Design the yoke that tilts a small solar panel on a robot's head.

Datum: the tilt axis, at the face of the servo's horn.

- Horn: 20 mm disc with four M3 threads on a 14 mm circle. The head of its centre screw, 5.7 mm across, stands 1.65 mm proud.
- Far side: a fixed wall 49.4 mm from the datum carries a 4 mm shoulder, 6 mm long, for a flanged bearing (8 mm outside, 3 mm wide, flange 9.2 x 0.6 mm). The bearing may float along the shoulder, which is a screw put in from outside once the yoke is in place.
- Panel plate: its underside lies 52 mm from the axis, its middle 26 mm from the horn's face. Its 3.4 mm holes are 16 mm either side of the middle, along the axis.
- The parts between reach up to 42.5 mm from the axis.
- At 65 degrees back, a 4.2 mm pin meets the far leg's rear edge, 20 mm from the axis. The pin's centre is then 14.6 mm behind the leg's middle.

The servo can stall against that pin with 1 N m. We need 10 a year.

Stalling against the pin is the worst load. The horn drives one leg and the pin holds the other, so the full 1 N m twists the top between them. In 2 mm sheet, 25 mm wide less a 5.9 mm hole, that gives 3 × 1000 / (19.1 × 4) = 39 MPa of shear, which aluminium 5052-H32 takes easily.

The 25 mm width also puts the leg's edge where the pin expects it. The top's inner face lies 50 mm from the axis and swings clear of the 42.5 mm inside.

The blank is laser-cut and bent to a U, 52 mm wide inside. Bends vary by some tenths, so the bearing's seat is reamed to 7.99 mm afterwards, in line with the horn's holes. The bearing floats on its shoulder and takes up the width.

A 5.9 mm hole centres the yoke on the horn's screw head while the four screws go in. Two holes in the top take clinched M3 nuts for the plate. The leg ends are round, and each leg has two spare 3.2 mm holes.

CAD program (build123d, mm):

```python
"""U-bracket. The tilt axis is x: the horn on +x, the idler bearing on -x.
The origin lies on the axis midway between the legs, 26 mm from the horn's face; the top is toward +z."""

import math
from build123d import *

SHEET = 2
BEND_R = 2
M3_CLOSE = 3.2
CLINCH_HOLE = 4.2  # self-clinching M3 nuts
HORN_CIRCLE = 14
CENTRE_HOLE = 5.9  # the head of the horn's centre screw pilots the yoke; the top has a spare hole of this size
HORN_HOLES = [(x * HORN_CIRCLE / 2 / math.sqrt(2), y * HORN_CIRCLE / 2 / math.sqrt(2)) for x in (-1, 1) for y in (-1, 1)]
FORK_W, FORK_H, FORK_DEPTH = 56, 52, 25
FORK_SCREW_X = 16
IDLER_SEAT = 7.99  # reamed M7


def both_sides(x, y):
    return [(-x, y), (x, y)]


def bent_section(points, thickness=SHEET, radius=BEND_R):
    """Section of a strip whose middle line is bent at the given points."""
    with BuildSketch() as section:
        with BuildLine():
            FilletPolyline(*points, radius=radius + thickness / 2)
        trace(line_width=thickness)
    return section.sketch.clean()


leg, top = (FORK_W - SHEET) / 2, FORK_H - SHEET / 2
with BuildPart() as fork:
    extrude(Plane.XZ * bent_section([(-leg, -FORK_DEPTH / 2), (-leg, top), (leg, top), (leg, -FORK_DEPTH / 2)]), FORK_DEPTH / 2, both=True)
    with BuildSketch(Plane.YZ):
        Circle(FORK_DEPTH / 2)
        Rectangle(FORK_DEPTH, FORK_H, align=(Align.CENTER, Align.MIN))
        with Locations((0, 0.4 * FORK_H), (0, 0.7 * FORK_H)):
            Circle(M3_CLOSE / 2, mode=Mode.SUBTRACT)
    extrude(amount=FORK_W / 2, both=True, mode=Mode.INTERSECT)
    with BuildSketch(Plane.YZ):
        Circle(CENTRE_HOLE / 2)
        with Locations(*HORN_HOLES):
            Circle(M3_CLOSE / 2)
    extrude(amount=FORK_W / 2, mode=Mode.SUBTRACT)
    with BuildSketch(Plane.YZ):
        Circle(IDLER_SEAT / 2)
    extrude(amount=-FORK_W / 2, mode=Mode.SUBTRACT)
    Hole(CENTRE_HOLE / 2)
    with Locations(*both_sides(FORK_SCREW_X, 0)):
        Hole(CLINCH_HOLE / 2)

result = fork.part
```
